Five times a year, a left leg of a powered suit needs a piece that couples the wearer's thigh to the metal knee plate outside it. Take the knee axis and the drive's output face as datum, with heights above the axis. The plate's inner face lies 9 mm inboard, with M5 threads on its middle line at 82 and 98. Four M5 cap heads, 5 mm high, stand on it 16 to either side, anywhere from 91 to 111. The padded thigh has a radius of 72 round a line 103 inboard; a 38 mm strap closes it in front. On the axis, 154 inboard, the calf's brace offers an M4 thread for a 5 × 6 mm shoulder screw. The leg pushes fore and aft with about 120 N in each stride.

Cuff, foot and hinge arm lie in three planes, and printing in PA12 powder makes them one piece without tools. The cuff goes 230 degrees round the back of the thigh, 4 mm thick and 48 high. Each edge has a slot and a rounded 8 mm bar for the strap. A rib behind the thigh adds 3.5 mm and ties the outer and inner sides together.

A push of 120 N, 94 mm from the plate, makes 11.3 N m. The foot is 54 mm broad, so the screws on its middle line pull with about 11,300 / 27 = 420 N, spread by large washers. Two recesses, 5.5 deep, clear the cap heads in every position. Holes of 10.5 mm through the inner side arm let the key reach the screws.

On the inner side an arm runs down to a 30 mm eye on the knee axis. It is 5.6 thick, so it turns freely under the 6 mm shoulder.

CAD program (CadQuery, mm):

```python
"""Left thigh brace. Origin on the knee axis, at the drive's output face; x runs down the leg, y rearward and z outboard, so heights above the axis and distances inboard are negative."""

import math
import cadquery as cq

THIGH_STEP = 10
CLEAR = {2.5: 2.9, 3: 3.4, 4: 4.5, 5: 5.5, 6: 6.6, 8: 9}
CAP_HEAD = {2.5: (4.5, 2), 3: (5.5, 2.5), 4: (7, 3), 5: (8.5, 4), 6: (10, 5), 8: (13, 6)}  # ISO 4762: head, key
PLATE_Z = 1
PLATE_T = 10
BLOCK_BOLT_X = -101
BLOCK_BOLT_Y = 16
SPINE_Z = 2
BRACE_T = 4
THIGH_BAND = (-162, -114, -103, 76)
THIGH_STRAP_W = 38
BRACE_RIB = 3.5
BRACE_GRIP = 11
BRACE_FOOT_W = 54
CUFF_BAR = 8
CUFF_SLOT = 5
BRACE_SHOULDER = 6
BRACE_HINGE_Z = -154
THIGH_SCREWS_X = (-98, -82)
CUFF_SWEEP = 230


def half_band(band, t=BRACE_T, sweep=CUFF_SWEEP):
    """A cuff round the leg, on its rear side."""
    start, end, z, r = band
    return (
        cq.Workplane("XY", origin=(0, 0, z))
        .moveTo((start + end) / 2, r - t / 2)
        .rect(end - start, t)
        .revolve(sweep, (0, 0, 0), (1, 0, 0))
        .rotate((0, 0, z), (1, 0, z), -sweep / 2)
    )


def cuff(band, strap_w):
    """A cuff with a slot for the strap behind each edge; the bar that is left has a round side for the strap to turn on."""
    start, end, z, r = band
    slotted = half_band(band)
    for way in (1, -1):
        turn = 90 + way * cuff_bar_angle(band)
        slot = (
            cq.Workplane("XY")
            .box(strap_w + 1, CUFF_SLOT, 2 * BRACE_T)
            .translate((0, -way * (CUFF_BAR + CUFF_SLOT) / 2, r - BRACE_T / 2))
            .rotate((0, 0, 0), (1, 0, 0), turn)
            .translate(((start + end) / 2, 0, z))
        )
        bar = (
            cq.Workplane("YZ")
            .moveTo(-way * CUFF_BAR / 2, r - BRACE_T / 2)
            .circle(BRACE_T / 2 - 0.2)
            .extrude((strap_w + 2) / 2, both=True)
            .rotate((0, 0, 0), (1, 0, 0), turn)
            .translate(((start + end) / 2, 0, z))
        )
        slotted = slotted.cut(slot).union(bar)
    return slotted


def cuff_bar_angle(band):
    """From the middle of a cuff's opening to the middle of each bar."""
    return 180 - CUFF_SWEEP / 2 + math.degrees(CUFF_BAR / 2 / band[3])


def brace_arm(*path, flanks=(-11, 11)):
    """A side arm through (x, z, its thickness toward +z)."""
    corners = [(x, z) for x, z, _ in path] + [(x, z + t) for x, z, t in path[::-1]]
    return (
        cq.Workplane("XZ", origin=(0, flanks[1], 0))
        .polyline(corners)
        .close()
        .extrude(flanks[1] - flanks[0])
    )


def brace_screw_holes(xs, face, band):
    """Large washers lie in a recess, and the key passes through the inner side arm."""
    points = [(x, 0) for x in xs]
    recess = (
        cq.Workplane("XY", origin=(sum(xs) / 2, 0, face - BRACE_GRIP))
        .slot2D(xs[1] - xs[0] + 15.6, 15.6)
        .extrude(-30)
    )
    screws = (
        cq.Workplane("XY", origin=(0, 0, SPINE_Z))
        .pushPoints(points)
        .circle(CLEAR[5] / 2)
        .extrude(-(SPINE_Z - face + BRACE_GRIP))
    )
    key = cq.Workplane("XY", origin=(0, 0, band[2])).pushPoints(points).circle(10.5 / 2).extrude(-100)
    return recess, screws, key


start, end, z, r = THIGH_BAND
face = PLATE_Z - PLATE_T
brace = cuff(THIGH_BAND, THIGH_STRAP_W)
brace = brace.union(half_band((start + 7, end - 4, z, r + BRACE_RIB), BRACE_RIB + 1, 172))  # a rib behind the thigh ties the two side arms together

inside, middle = z + r - 5, sum(THIGH_SCREWS_X) / 2
brace = brace.union(
    brace_arm((start + 6, inside, 6), (end - 6, inside, 17), (middle, inside, 17), flanks=(-14, BRACE_FOOT_W / 2))
)

# a broad foot bears on the plate
foot = (
    cq.Workplane("YZ", origin=(middle, 0, 0))
    .polyline([
        (BRACE_FOOT_W / 2, face),
        (-BRACE_FOOT_W / 2, face),
        (-BRACE_FOOT_W / 2, face - 8),
        (-14, inside),
        (BRACE_FOOT_W / 2, inside),
    ])
    .close()
    .extrude(19, both=True)
)
brace = brace.union(foot)

# for the four cap heads, in every position
head_w = CAP_HEAD[5][0] + 0.5
heads = (
    cq.Workplane("XY", origin=(0, 0, face))
    .pushPoints([(BLOCK_BOLT_X, -BLOCK_BOLT_Y), (BLOCK_BOLT_X, BLOCK_BOLT_Y)])
    .slot2D(2 * THIGH_STEP + head_w, head_w)
    .extrude(-5.5)
)
brace = brace.cut(heads)

boss_z, boss_t = BRACE_HINGE_Z - BRACE_SHOULDER + 0.1, BRACE_SHOULDER - 0.4
brace = brace.union(
    brace_arm(
        (start + 4, z - r + 1, 3.7),
        (end - 8, z - r - 4, 8.7),
        (end + 10, z - r - 4, 8.7),
        (-24, boss_z, boss_t),
        (0, boss_z, boss_t),
    )
)
hinge = cq.Workplane("XY", origin=(0, 0, boss_z))
brace = brace.union(hinge.circle(15).extrude(boss_t))
brace = brace.cut(hinge.circle(2.65).extrude(BRACE_SHOULDER))

for tool in brace_screw_holes(THIGH_SCREWS_X, face, THIGH_BAND):
    brace = brace.cut(tool)

result = brace
```
